This body starts and stops a cutting jet of pure water at 4,137 bar. On one axis, measured from its top face, it takes an air actuator on an M20×1.5 thread 12 mm deep, a 5×6 stem seal from 16 mm round a 2 mm needle, a 12.4 mm seat insert at 38 mm, and a nozzle tube whose cone meets the insert at 56 mm and whose M14×1.5 thread starts at 68 mm; water enters from the side at 28 mm through a gland, also M14×1.5. It is carried in a 32 mm hole in a 12.7 mm plate, and 1,000 are built a year.

Pressure picks the material. At the bore of a thick wall the equivalent stress is about √3 × 414 = 717 MPa, and more where the inlet crosses it. Soft stainless would yield, so the body is turned from 420 and then hardened and tempered.

- The pressure chamber is only 5 mm across inside a body of 78 mm. The side inlet narrows from its thread to a 4 mm hole.
- The body is 40 mm deep above the plate. Below it a 30 mm neck passes through the hole and has an M30×1.5 thread for a nut. A groove just above that thread gives it run-out.
- Seat insert and nozzle tube go in from below, so screwing in the tube clamps both joints at once.
- Weep holes of 2 and 3.5 mm open behind the stem seal, the inlet cone and the nozzle joint. A leak then shows outside, and pressure cannot build up on the large threads.

The part in build123d (millimetres):

```python
"""Valve body. Its top face is z = 0, and z points down, toward the nozzle."""

import math
from collections import namedtuple
from build123d import *

Holes = namedtuple("Holes", "way level spots d depth kind through", defaults=("drill", False))
Bore = namedtuple("Bore", "way level spots d depth cored over fit", defaults=(0, 0, False))
Facing = namedtuple("Facing", "way level spots size over")
Groove = namedtuple("Groove", "way level spots size width depth")
Round = namedtuple("Round", "outer inner teeth fillets", defaults=((), None, ()))


def polar(radius, angle, centre=(0, 0)):
    return (centre[0] + radius * math.cos(math.radians(angle)), centre[1] + radius * math.sin(math.radians(angle)))


def box(a0, a1, b0, b1, radius):
    """Corners of a rounded rectangle."""
    return [(a0, b0, radius), (a1, b0, radius), (a1, b1, radius), (a0, b1, radius)]


def inset(corners, by):
    """The same anticlockwise corners, moved inward."""
    moved = []
    for before, here, after in zip(corners[-1:] + corners[:-1], corners, corners[1:] + corners[:1]):
        a, b = (Vector(p[1] - q[1], q[0] - p[0]).normalized() for p, q in ((before, here), (here, after)))
        shift = (a + b) * (by / (1 + a.dot(b)))
        moved.append((here[0] + shift.X, here[1] + shift.Y, here[2] and max(here[2] - by, 4)))
    return moved


def length_of(steps):
    return round(sum(step[1] for step in steps), 3)


CENTRE = (0, 0)
LEAD_IN = 0.5
PITCH = {3: 0.5, 4: 0.7, 6: 1, 6.35: 0.907, 8: 1.25, 9.525: 1.058, 10: 1.5, 12: 1.75, 14: 1.5, 16: 2, 20: 1.5, 23: 1, 30: 1.5}
VALVE_BODY = Round([(78, 40), (30, 10), (27.5, 3), (30, 12), (27, 17)])
CHAMBER = 5
STEM_SEAL_AT = 16
INLET_AT = 28
VALVE_SEAT = 38
INLET_PORT = Holes("-X", -37, [(0, INLET_AT)], 14, 17, "port")
WEEP_HOLES = [Holes("-X", -39, [(0, STEM_SEAL_AT - 2)], 3.5, 30, through=True), Holes("-X", -13.5, [(0, 66.5)], 2, 7, through=True),
              Bore("+Y", 31, [(-18, INLET_AT)], 10, 0, over=6), Holes("+Y", 31, [(-18, INLET_AT)], 3.5, 26, through=True)]
VALVE_BODY_CUTS = [Holes("-Z", 0, [CENTRE], 20, STEM_SEAL_AT - 4, "port"), Holes("-Z", STEM_SEAL_AT, [CENTRE], CHAMBER, VALVE_SEAT - STEM_SEAL_AT,
        through=True),
                   Holes("+Z", 82, [CENTRE], 14, 17, "port"), Holes("+Z", 61, [CENTRE], 12.5, 61 - VALVE_SEAT, "flat"),
                   Bore("-X", INLET_PORT.level, INLET_PORT.spots, 22, 0, over=2), INLET_PORT, Holes("-X", -16, INLET_PORT.spots, 4, 16), *WEEP_HOLES]


def seat(way, level, spot=CENTRE, turn=0):
    """The place on a face: z points out along way, and x is turned from the first of the other two axes toward the second."""
    along = "XYZ".index(way[1])
    first, second = (Vector(*(float(k == n) for k in range(3))) for n in range(3) if n != along)
    normal = Vector(*(float(k == along) for k in range(3)))
    x, y = polar(1, turn)
    return Plane(normal * level + first * spot[0] + second * spot[1], first * x + second * y, normal * sign(way)).location


def sign(way):
    return 1 if way[0] == "+" else -1


def seats(feature, lift=0):
    """The places of what sits in a feature's holes, lift above their face."""
    return [seat(feature.way, feature.level + sign(feature.way) * lift, spot, getattr(feature, "turn", 0)) for spot in feature.spots]


def rounded(corners):
    """For each corner (x, y, radius): the start, middle and end of its arc."""
    arcs = []
    for before, here, after in zip(corners[-1:] + corners[:-1], corners, corners[1:] + corners[:1]):
        tip = Vector(*here[:2])
        a, b = ((Vector(*other[:2]) - tip).normalized() for other in (before, after))
        half = math.acos(a.dot(b)) / 2 if here[2] else 1
        leg = here[2] / math.tan(half)
        arcs.append((tip + a * leg, tip + (a + b).normalized() * (here[2] / math.sin(half) - here[2]) if here[2] else tip, tip + b * leg))
    return arcs


def outline(corners):
    """The face inside rounded corners; a number gives a disc of that diameter."""
    if not isinstance(corners, list):
        return Face(Wire.make_circle(corners / 2))
    arcs, edges = rounded(corners), []
    for corner, arc, following in zip(corners, arcs, arcs[1:] + arcs[:1]):
        if corner[2]:
            edges.append(Edge.make_three_point_arc(*arc))
        edges.append(Edge.make_line(arc[2], following[0]))
    return Face(Wire(edges))


def revolved(corners):
    """Corners (radius, z, rounding) turned about z."""
    return Solid.revolve(Plane.XZ * outline(corners), 360, Axis.Z)


def prism(corners, low, high):
    return Solid.extrude(Pos(0, 0, low) * outline(corners), (0, 0, high - low))


def drilled_depth(holes):
    """How deep the drill's full diameter goes."""
    extra = {"tap": 3 * PITCH.get(holes.d, 0), "port": 4, "ream": 1}.get(holes.kind, 0)
    return holes.depth + (1 if holes.through else extra)


def cutter(cut):
    """What one machined feature takes away, below and above its face at z = 0."""
    if isinstance(cut, Holes):
        r, deep = cut.d / 2, drilled_depth(cut)
        if cut.kind in ("tap", "port") and not cut.through:
            core = r - PITCH[cut.d] / 2
            return revolved([(0, -deep, 0), (core, -deep, 0), (core, -cut.depth, 0), (r, -cut.depth, 0), (r, 0, 0), (0, 0, 0)])
        if cut.kind == "seat":
            return revolved([(0, -deep - 0.6 * r, 0), (r, -deep, 0), (r, 0, 0), (0, 0, 0)])
        return prism(cut.d, -deep if cut.through else -cut.depth, 0)
    if isinstance(cut, Bore):
        r = cut.d / 2
        if cut.fit:
            return revolved([(0, -cut.depth, 0), (r, -cut.depth, 0), (r, -LEAD_IN, 0), (r + LEAD_IN, 0, 0), (0, 0, 0)])
        return prism(cut.d, -cut.depth, cut.over + 0.5)
    w, h = cut.size[0] / 2, cut.size[1] / 2
    if isinstance(cut, Facing):
        return prism(box(-w, w, -h, h, 0), 0, cut.over + 0.5)
    path = box(-w, w, -h, h, cut.size[2])
    if isinstance(cut, Groove) and w == h == cut.size[2]:
        return prism(2 * w + cut.width, -cut.depth, 0) - prism(2 * w - cut.width, -cut.depth, 0)
    if isinstance(cut, Groove):
        return prism(inset(path, -cut.width / 2), -cut.depth, 0) - prism(inset(path, cut.width / 2), -cut.depth, 0)
    return prism(path, -cut.depth, cut.over + 0.5)


def machine(*cuts):
    """Takes the features out of the part that is being built."""
    for holes in (False, True):
        tools = [place * tool for cut in cuts if isinstance(cut, Holes) == holes for tool in [cutter(cut)] for place in seats(cut)]
        if tools:
            add(tools, mode=Mode.SUBTRACT)


def contour(steps, inside=False, sharp=None):
    """(diameter, z) along a round piece's steps, with a lead-in on each standing edge but those of step sharp."""
    points, z, way = [], 0, -1 if inside else 1
    for k, (d, length, *taper) in enumerate(steps):
        end = taper[0] if taper else d
        before = steps[k - 1][-1 if len(steps[k - 1]) > 2 else 0] if k else None
        after = steps[k + 1][0] if k + 1 < len(steps) else None
        first, last = (sharp not in (k, n) and not taper and d > 5 and length > 2 * LEAD_IN and (other is None or way * (d - other) > 3 * LEAD_IN)
                       for n, other in ((k - 1, before), (k + 1, after)))
        points += [(d - 2 * way * LEAD_IN, z), (d, z + LEAD_IN)] if first else [(d, z)]
        z = round(z + length, 3)
        points += [(end, z - LEAD_IN), (end - 2 * way * LEAD_IN, z)] if last else [(end, z)]
    return [p for p, q in zip(points, points[1:] + [None]) if p != q]


def contours(piece):
    """A round piece's outer and inner contour, both from z = 0 up."""
    outer, inner = contour(piece.outer, sharp=piece.teeth and piece.teeth.step), contour(piece.inner, inside=True)
    if inner and inner[-1][1] < outer[-1][1] - LEAD_IN:
        inner[-2:] = [(piece.inner[-1][0], inner[-1][1]), (0, inner[-1][1])]
    return outer, inner


def shoulder_fillets(piece):
    """The fillets' radii by the z of their shoulders."""
    return {length_of(piece.outer[:step]): radius for step, radius in piece.fillets}


def turned(piece):
    outer, inner = contours(piece)
    axis = [] if inner and inner[-1][0] else [(0, outer[-1][1])]
    radii = {min(p for p in outer if p[1] == z): radius for z, radius in shoulder_fillets(piece).items()}
    return revolved([(d / 2, z, radii.get((d, z), 0)) for d, z in outer + axis + (inner[::-1] or [(0, 0)])])


def round_piece(piece, *cuts):
    with BuildPart() as part:
        add(turned(piece))
        machine(*cuts)
    return part.part


result = round_piece(VALVE_BODY, *VALVE_BODY_CUTS)
```
